A driverless truck has a rubber contact edge round its front that stops it at a touch. Design what holds that edge.

Datum: truck centreline, and y = 0 at the front of the rubber. The rubber is 25 mm wide. Its outer line runs 530 mm either side of the centre, with 105 mm corners, and ends at y 820.

Above is the truck's flat floor plate, its underside 60 mm over the ground and 390 mm to each side. It has M10 threads at (±130, 85) and (±362, 260), (±362, 520), (±362, 770). Keep 35 mm of ground clearance, screw heads included.

The drive wheel swings in a 400 mm hole about (0, 310). Ends of 20 mm ballast bolts come down to the floor's underside at (±296, 285), (±296, 455) and (±350, 625), and must stay free.

Scanners stop the truck before most contacts, so expect knocks only. Dry indoor floors; 200 a year.

The rubber needs a continuous rim well outside the floor plate, and the middle must stay open for the wheel. That makes a flat U, laser cut in one piece from 10 mm S235. It needs no bends and no welding.

Its outer line lies 25 mm inside the rubber's: 505 mm from the centre, with 80 mm corners. The front band ends at y 108, just ahead of the wheel's hole at y 110. The arms begin 335 mm from the centre, which leaves 29 mm to the inner ballast bolts.

The arms would cover the bolts at (±350, 625) from below, so each arm has a notch there, 32 mm long with rounded corners.

Eight 11 mm holes take M10 screws from below. Plate and 10 mm heads together leave 40 mm over the ground. The rim overhangs the floor plate by 115 mm at the sides, which 10 mm plate bridges without ribs.

CAD program (CadQuery, mm):

```python
"""Bumper carrier."""

import cadquery as cq

BUMPER_HALF, BUMPER_END, BUMPER_CORNER, BUMPER_EDGE, BUMPER = 530, 820, 105, 25, 10
BUMPER_SCREWS = [(s * x, y) for s in (-1, 1) for x, y in ((130, 85), (362, 260), (362, 520), (362, 770))]
REAR_SLAB_Y = 755
REAR_SLAB_HOLES = [(x, y) for x in (-350, 350) for y in (-130, 130)]
CLEAR = {3: 3.4, 4: 4.5, 5: 5.5, 6: 6.6, 8: 9, 10: 11, 12: 13.5, 16: 17.5, 20: 22}


def upright_edges(body, x, y):
    """The upright edges at (-x, y) and (x, y)."""
    box = cq.selectors.BoxSelector((-x - 1, y - 1, -1), (x + 1, y + 1, BUMPER + 1))
    return body.edges("|Z").edges(box)


outer = BUMPER_HALF - BUMPER_EDGE
carrier = (
    cq.Workplane("XY")
    .polyline([
        (-outer, BUMPER_END), (-outer, BUMPER_EDGE), (outer, BUMPER_EDGE), (outer, BUMPER_END),
        (335, BUMPER_END), (335, 108), (-335, 108), (-335, BUMPER_END),
    ])
    .close()
    .extrude(BUMPER)
)
carrier = upright_edges(carrier, outer, BUMPER_EDGE).fillet(BUMPER_CORNER - BUMPER_EDGE)
carrier = upright_edges(carrier, 335, 108).fillet(60)
carrier = upright_edges(carrier, 335, BUMPER_END).fillet(10)

carrier = (
    carrier.faces(">Z").workplane(origin=(0, 0, 0))
    .pushPoints(BUMPER_SCREWS)
    .hole(CLEAR[10])
)

x, y = REAR_SLAB_HOLES[2]
notch = (
    cq.Workplane("XY", origin=(0, REAR_SLAB_Y + y, 0))
    .rect(2 * (x + 16), 2 * 16)
    .extrude(BUMPER)
    .edges("|Z")
    .fillet(12)
)
carrier = carrier.cut(notch)  # clears the tips of the ballast bolts

result = carrier
```
